In a 1/10 scale crawler, suspension links and other parts are bolted to thin steel frame channels. This part lies inside the channel and spreads their load.

Datum: the link bolt's axis on the web's inner face; x runs along the channel.

- The channel is 11.6 mm high inside, with 1.2 mm corner radii and a 1.2 mm web.
- The web has 3.2 mm holes at x = 0 and x = 10. In three of the four places an M3 bolt passes at x = 0; the hole at x = 10 is free.
- At x = 20 an M3 screw passes in two of the four places. In the other two, a nut's flange, 6.3 mm across and 1.5 mm high, stands on the web.
- The link's ball and a gearbox stay bear on this part 7 mm from the web. The ball is 7 mm wide, and its end faces are 4.2 mm across.
- The link pulls or pushes with up to 120 N, at about 34 degrees to x in the plane of the web.
- Nothing may stand out beyond the web's outer face.
- Mud and water; 20,000 a year.

The link's force acts at the ball's middle, 10.5 mm from the web, and tips the joint with 120 x 10.5 = 1,260 N mm. A washer would leave that to a small patch of thin web. I make one block that reaches from one fixing to the other, 20 mm apart, so it is 29 mm long. Its footing against the link is shorter, because the force runs at 34 degrees to x: from the bolt it reaches 4.5 / sin 34° = 8 mm when the ball is drawn toward x = 20, and 4.5 mm when it is pushed the other way. Where only the bolt at x = 0 clamps the block, it must therefore do so with at least 1,260 / 4.5 = 280 N, or the block tips. That is 56 MPa in an M3 thread, which the bolt bears easily.

It is moulded in PA6-GF30, which doesn't rust and comes out with all its holes. It is 9 mm high, so it lies on the 9.2 mm of flat web between the corner radii. Its 7 mm thickness puts ball and stay where they belong.

The weak spot is the plastic under the ball. The ball's 4.2 mm face round the 3.2 mm hole has only 5.8 mm², so a clamp of 280 N presses on it with 48 MPa all the time. Damp PA6-GF30 creeps under that and the bolt loses clamp, so as drawn the block can come to tip where only this bolt holds it. It needs a steel M3 washer under the ball, 7 mm across and 0.5 mm thick, which lowers the pressure to 280 / 30.4 = 9 MPa. The washer must lie flush, in a recess 7.2 mm across and 0.5 mm deep, so that the ball stays 7 mm from the web. The pocket must then start at x = 5 instead of 3.8, to leave the recess a rim.

A 3.24 mm peg presses into the free 3.2 mm hole and holds the block until the bolts go in. The peg is 1.1 mm long and ends inside the web. A recess 6.6 mm across and 1.7 mm deep clears the nut's flange, so one block fits all four places. A pocket between the screws leaves a 2 mm floor and walls of about 2 mm, or 3.4 mm toward the hole at x = 20, which keeps sink marks small.

The part in CadQuery (millimetres):

```python
"""Rail block. Lies on the rail's web and spreads the load of an upper link or a stay; from the link's bolt, x up the rail's slope."""

import cadquery as cq

DRAFT, WALL = 0.6, 2
CLEAR = 3.2
EDGE = 0.3  # lead-in on shafts and bores
RAIL_T = 1.2
TENON_H = 9
BLOCK_HOLES = 20
BLOCK_T = 7

BLOCK_NUT_ROOM = (6.6, 1.7)

far = (BLOCK_HOLES, 0)
u0, u1 = 3.8, BLOCK_HOLES - 5

pocket = (
    cq.Workplane("XY", origin=((u0 + u1) / 2, 0, BLOCK_T))
    .placeSketch(cq.Sketch().rect(u1 - u0, 4.8).vertices().fillet(1))
    .extrude(WALL - BLOCK_T, taper=1)
)

peg = (
    cq.Workplane("XY", origin=(BLOCK_HOLES / 2, 0, 0))
    .circle((CLEAR + 0.04) / 2)
    .extrude(-(RAIL_T - 0.1))
    .faces("<Z")
    .chamfer(EDGE)
)

spreader = (
    cq.Workplane("XY")
    .pushPoints([(BLOCK_HOLES / 2, 0)])
    .slot2D(BLOCK_HOLES + TENON_H, TENON_H)
    .extrude(BLOCK_T, taper=DRAFT)
    .cut(pocket)
    .union(peg)
    .pushPoints([(0, 0), far])
    .circle(CLEAR / 2)
    .cutBlind(BLOCK_T)
    .pushPoints([far])
    .circle(BLOCK_NUT_ROOM[0] / 2)
    .cutBlind(BLOCK_NUT_ROOM[1])
)

result = spreader
```
